A toy robot senses a hand by infrared: two emitters shine out of its chest, and a receiver between them looks for the reflection. Light that goes straight from emitter to receiver blinds it. Your part stops that light, and trims the three windows.

Take the front face of the circuit board as zero and measure forward, in mm. The three lamps stand 9.5 apart in a row. Each is 5 across, with a 5.8 flange from 2 to 3, and its tip is at 10.6. The pink chest skin is at about 11, with a round hole of 7.25 for each lamp. Two bosses of the chest end at 1.5. They stand 17 to each side of the receiver and 1.8 above the row, and 2.3 mm screws pass through the board into them.

There is no load beyond the clamping. 200,000 a year.

Three tubes on one plate do both jobs. They are moulded in ABS coloured with carbon black, which blocks the light and sets off the windows against the pink chest. The order must name carbon black, since many black dyes let infrared through.

The plate is 1.5 mm thick, which just fills the space between bosses and board. The board's own screws pass through two 2.5 mm holes and clamp it, so it needs no fastener of its own.

Each tube is 7 mm outside, for the 7.25 hole, and its bore is 5.1, for the 5 mm lamp. That leaves a wall of 0.95. Near the plate the tube thickens to 8. A counterbore of about 6 mm, 3.2 deep from the board, takes the lamp's flange. The tips follow the curve of the chest and stand 0.15 proud, so the wall of the pink hole does not show. A gap of about 0.13 round each tube stays in view.

All bores widen toward the board, so plain core pins form them in a two-plate mould.

The model, in FreeCAD:

```python
"""Sensor carrier."""

import math
import FreeCAD as App
import Part
from FreeCAD import Vector

DRAFT = 0.6  # degrees, on the tubes and their bores
CLEAR_D = 2.5
TORSO_SEAM = 9
CHEST = (TORSO_SEAM, -1, 39.3, 35.5, 49.8, 27.6, 42.8, (3.9, 1.7, 4.7, 2), (3.1, 5.2))
SENSOR_Z, SENSOR_PITCH, SENSOR_D, SENSOR_BORE_D = 37.2, 9.5, 7, 5.1
CHEST_BOARD_Y, LUG_T = -18.5, 1.5
SENSOR_SCREW = (17, 39)
LED_FLANGE_D = 5.8
LED_STANDOFF = 2


def slope(degrees):
    return math.tan(math.radians(degrees))


def paired(points):
    """Each point and its mirror image."""
    return [(side * p[0], *p[1:]) for p in points for side in (1, -1)]


def peg(at, d, start, end, draft=0):
    """A round along y of diameter d at start, which narrows toward end by the draft."""
    base, way = Vector(at[0], start, at[1]), Vector(0, 1, 0)
    length = end - start
    if draft:
        return Part.makeCone(d / 2, d / 2 - length * slope(draft), length, base, way)
    return Part.makeCylinder(d / 2, length, base, way)


def bulge(turn, fullness):
    """A point of the unit superellipse: fullness 2 is round, 5 nearly square."""
    c, s = math.cos(turn), math.sin(turn)
    r = (abs(c) ** fullness + abs(s) ** fullness) ** (-1 / fullness)
    return c * r, s * r


def ring_of(points):
    curve = Part.BSplineCurve()
    curve.interpolate(Points=points, PeriodicFlag=True, Parameters=[float(k) for k in range(len(points) + 1)])
    return Part.Wire([curve.toShape()])


def dome(sizes, inset=0):
    """A half body that narrows from its parting to a crown, lofted through superellipses."""
    seam, way, depth, half, waist, up, down, (side_n, top_n, bottom_n, crown_n), fullness = sizes
    units = [bulge((k + 0.5) * math.pi / 16 - math.pi / 2, fullness[0 if 8 <= k < 24 else 1]) for k in range(32)]
    rings = []
    for s in (-0.1, 0, *[(1 - f ** crown_n) ** (1 / 3) for f in (0.9993, 0.994, 0.978, 0.945, 0.89, 0.81, 0.71, 0.6, 0.48, 0.36, 0.24, 0.12)]):
        def size(full, n):
            return (full - inset - slope(1.2) * depth * s) * (1 - max(s, 0) ** n) ** (1 / crown_n)

        y = seam + way * (depth - inset) * s
        rings.append(ring_of([Vector(size(half, side_n) * u, y, waist + v * (size(up, top_n) if v > 0 else size(down, bottom_n))) for u, v in units]))
    return Part.makeLoft(rings, True, False, False, 8)


def sensor_places():
    return [(k * SENSOR_PITCH, SENSOR_Z) for k in (-1, 0, 1)]


def make_plate():
    x, z = SENSOR_SCREW
    right = [(x - 3, SENSOR_Z - 4.6), (x + 3, z - 2.5), (x + 3, z + 3)]
    outline = right + [(-u, v) for u, v in reversed(right)]
    points = [Vector(u, CHEST_BOARD_Y - LUG_T, v) for u, v in outline]
    plate = Part.Face(Part.makePolygon(points + points[:1])).extrude(Vector(0, LUG_T, 0))
    for corner_x, radius in ((x - 3, 3), (x + 3, 2)):
        corners = [e for e in plate.Edges if e.BoundBox.YLength > LUG_T / 2 and abs(abs(e.CenterOfMass.x) - corner_x) < 1e-4]
        plate = plate.makeFillet(radius, corners)
    return plate


def make_sensor_carrier():
    """Three black tubes that keep the emitters' light from the receiver.

    The front face of the board lies at y = -18.5, and forward is -y. The row of lamps is at z = 37.2, with the receiver at x = 0.
    """
    tubes = [peg(at, SENSOR_D, -32, CHEST_BOARD_Y - 1, -DRAFT) for at in sensor_places()]
    tubes += [peg(at, SENSOR_D + 1, CHEST_BOARD_Y - LED_STANDOFF - 2.2, CHEST_BOARD_Y - 1, -DRAFT) for at in sensor_places()]
    carrier = tubes[0].multiFuse(tubes[1:]).common(dome(CHEST, -0.15))
    carrier = carrier.fuse(make_plate())
    bores = [peg(at, SENSOR_BORE_D, -32, CHEST_BOARD_Y + 1, -DRAFT) for at in sensor_places()]
    flanges = [peg(at, LED_FLANGE_D + 0.15, CHEST_BOARD_Y - LED_STANDOFF - 1.2, CHEST_BOARD_Y + 1, -DRAFT) for at in sensor_places()]
    screws = [peg(at, CLEAR_D, -21, -17) for at in paired([SENSOR_SCREW])]
    for tool in bores + flanges + screws:
        carrier = carrier.cut(tool)
    return carrier


result = make_sensor_carrier()
Part.show(result)
```
